Under the propeller guard of a small quadcopter hangs the buyer's video unit, up to 33.5 x 33.5 x 14.5 mm with 3 mm corner radii and M2 holes on a 25.5 mm square; it runs hot and needs a housing that is also what the craft lands on. With the origin in the middle of the guard's underside and the axes square to the unit, four M2 x 22 screws from below, at 25 mm from the middle on the diagonals, reach threads that start 7 mm up and need 4 mm of engagement, the propellers' air comes down through four round ducts of 26.8 mm radius, centred 46.7 mm from the middle on the x and y axes and so beginning 19.9 mm from it, and the unit may rise 5.5 mm above the underside. A six-wire plug 9 mm wide enters through the -y side, the unit's card and socket face +x, landings reach 30 N, and the yearly number is 1,500.

Landing knocks and a hot unit point to nylon, and the many openings to moulding: the core forms the room, and slides form the windows.

The room is 34.4 mm square and the outside about 36.5, so the walls stay out of the propellers' air. The posts reach 21.3 mm to each side, but stand in the corners between the ducts, 3.5 mm clear of them. The screws set its depth: with their heads seated 10.5 mm down, 4.5 mm of thread is engaged. The heads stand proud and serve as skids, so landing loads go up the posts, which are 6 mm across at the floor and 7.2 at the top.

The unit stands on four pads 0.5 mm high. Its own screw heads are sunk 0.7 mm and stay 0.4 mm off the ground. Its top ends 5.2 mm above the guard's underside.

Five floor slots and vents in two walls let heat out. A 10 mm notch passes the plug, and a window of 13 x 4.4 mm reaches card and socket. A thick plug there needs the cage taken off and the unit unscrewed from it.

CAD program (build123d, mm):

```python
"""Video cage."""

from functools import cache
from math import radians, tan
from build123d import *

POST_R = 25
M2_CLEAR = 2.2
M2_LOOSE = 2.4
M2_HEAD_D = 3.8
M2_HEAD_H = 2
RING_Z = 12.5
DRAFT, POLISHED_DRAFT = 2, 0.6  # degrees: the notch; walls and holes
ROOT_R = 0.6
CAGE_W, CAGE_ROOM, CAGE_ROOM_R, CAGE_Z, CAGE_FLOOR, CAGE_POST_D, CAGE_POST_TOP_D = 36.5, 34.4, 3.5, 1.7, 1, 6, 7.2  # at the floor
CAGE_TOP, VIDEO_PITCH, FLOOR_SLOT_L, FLOOR_SLOT_W, FLOOR_SLOT_PITCH = RING_Z, 25.5, 18.6, 3.2, 4.8
VIDEO_PAD_D, VIDEO_PAD_H, VIDEO_SINK_H = 6, 0.5, 0.7  # the unit stands on four pads, and the heads of its screws stay 0.4 off the ground
HARNESS_NOTCH_W = 10  # in the rear left wall
CAGE_VENTS = [(3, 7.8, 6), (5.8, 7.8, 6), (8.4, 8.6, 4)]  # x, z, length
ABOVE = (Align.CENTER, Align.CENTER, Align.MIN)


def rounded(corners):
    """A face through corners (x, y, radius)."""
    with BuildSketch(mode=Mode.PRIVATE) as sketch:
        with BuildLine():
            FilletPolyline([c[:2] for c in corners], radius=[c[2] for c in corners], close=True)
        make_face()
    return sketch.face()


def both_sides(corners):
    """The left half of an outline, and its mirror image back to the start."""
    return corners + [(x, -y, r) for x, y, r in reversed(corners)]


def sharp_corners(sketch):
    """The vertices at which the outlines of a sketch kink."""
    loops = [wire.order_edges() for wire in sketch.wires()]
    kinks = [b @ 0 for edges in loops for a, b in zip([edges[-1], *edges], edges) if (a % 1).dot(b % 0) < 0.999]
    return [v for v in sketch.vertices() if any((kink - v.center()).length < 0.001 for kink in kinks)]


def lean(height, angle=DRAFT):
    return height * tan(radians(angle))


def cage_room():
    with BuildPart(mode=Mode.PRIVATE) as room:
        floor_top = CAGE_Z + CAGE_FLOOR
        with BuildSketch(Plane.XY.offset(floor_top)):
            RectangleRounded(CAGE_ROOM, CAGE_ROOM, CAGE_ROOM_R)
        extrude(amount=CAGE_TOP - floor_top)
        draft(room.faces() - room.faces().filter_by(Axis.Z), Plane.XY.offset(floor_top), -POLISHED_DRAFT)
        fillet(room.edges().group_by(Axis.Z)[0], ROOT_R)
    return room.part


def harness_notch():
    """The way through the rear left wall for the harness and its plug."""
    side = [(CAGE_TOP, -HARNESS_NOTCH_W / 2 - lean(CAGE_TOP - CAGE_Z), 0), (CAGE_Z + CAGE_FLOOR, -HARNESS_NOTCH_W / 2, 0.4)]
    return Plane.XZ.offset(CAGE_W / 2) * rounded(both_sides(side)).rotate(Axis.Z, 90)


@cache
def make_video_cage():
    """Built square to the axes, with z = 0 on the ground, 12.5 below the guard's underside. It is fitted turned 45 degrees, so that -x faces the craft's front left and +y its front right."""
    height, floor_top = CAGE_TOP - CAGE_Z, CAGE_Z + CAGE_FLOOR
    with BuildPart() as cage:
        with BuildSketch(Plane.XY.offset(CAGE_Z)) as plan:
            Rectangle(CAGE_W, CAGE_W)
            with PolarLocations(POST_R, 4, start_angle=45):
                Circle(CAGE_POST_D / 2 - 0.1)
            fillet(sharp_corners(plan), 5)
        extrude(amount=height)
        draft(cage.faces() - cage.faces().filter_by(Axis.Z), Plane.XY.offset(CAGE_Z), -POLISHED_DRAFT)
        with Locations((0, 0, CAGE_Z)), PolarLocations(POST_R, 4, start_angle=45):
            Cone(CAGE_POST_D / 2, CAGE_POST_TOP_D / 2, height, align=ABOVE)
            Cone(M2_CLEAR / 2, M2_CLEAR / 2 + lean(height, POLISHED_DRAFT), height, align=ABOVE, mode=Mode.SUBTRACT)
            Cylinder(M2_HEAD_D / 2 + 0.15, M2_HEAD_H - CAGE_Z, align=ABOVE, mode=Mode.SUBTRACT)
        add(cage_room(), mode=Mode.SUBTRACT)
        # Floor: cooling slots and the video unit's seats
        with BuildSketch(), GridLocations(0, FLOOR_SLOT_PITCH, 1, 5):
            SlotOverall(FLOOR_SLOT_L, FLOOR_SLOT_W)
        extrude(amount=floor_top, mode=Mode.SUBTRACT)
        with Locations((0, 0, CAGE_Z)), GridLocations(VIDEO_PITCH, VIDEO_PITCH, 2, 2):
            Cylinder(VIDEO_PAD_D / 2, CAGE_FLOOR + VIDEO_PAD_H, align=ABOVE)
            Cylinder(M2_LOOSE / 2, height, align=ABOVE, mode=Mode.SUBTRACT)
            Cylinder(M2_HEAD_D / 2 + 0.2, VIDEO_SINK_H, align=ABOVE, mode=Mode.SUBTRACT)
        # Front left wall: two windows and three small vents
        with BuildSketch(Plane.YZ.offset(-CAGE_W / 2)):
            with Locations((3, 7.1)), GridLocations(9.7, 0, 2, 1):
                RectangleRounded(8.3, 6, 0.6)
            with Locations((-8.6, 8), (-11.4, 7.6)):
                SlotOverall(2.2, 0.9, rotation=90)
            SlotArc(Edge.make_three_point_arc((-9.2, 5.7), (-10.4, 5.1), (-11.8, 5.6)), 0.8)
        # Rear right wall: a low window for the video unit's card and socket
        with BuildSketch(Plane.YZ.offset(CAGE_W / 2)), Locations((0, 8)):
            RectangleRounded(13, 4.4, 0.6)
        # Front right wall: slanted vents
        with BuildSketch(Plane.XZ.offset(-CAGE_W / 2)):
            Polygon((-1.3, 4.7), (1.3, 4.7), (0, 7.2), align=None)
            for side in (1, -1):
                for x, z, length in CAGE_VENTS:
                    with Locations((side * x, z)):
                        SlotOverall(length, 1.2, rotation=90 + side * 28)
        extrude(amount=2, both=True, mode=Mode.SUBTRACT)
        extrude(harness_notch(), 2, both=True, mode=Mode.SUBTRACT)
    return cage.part


result = make_video_cage()
```
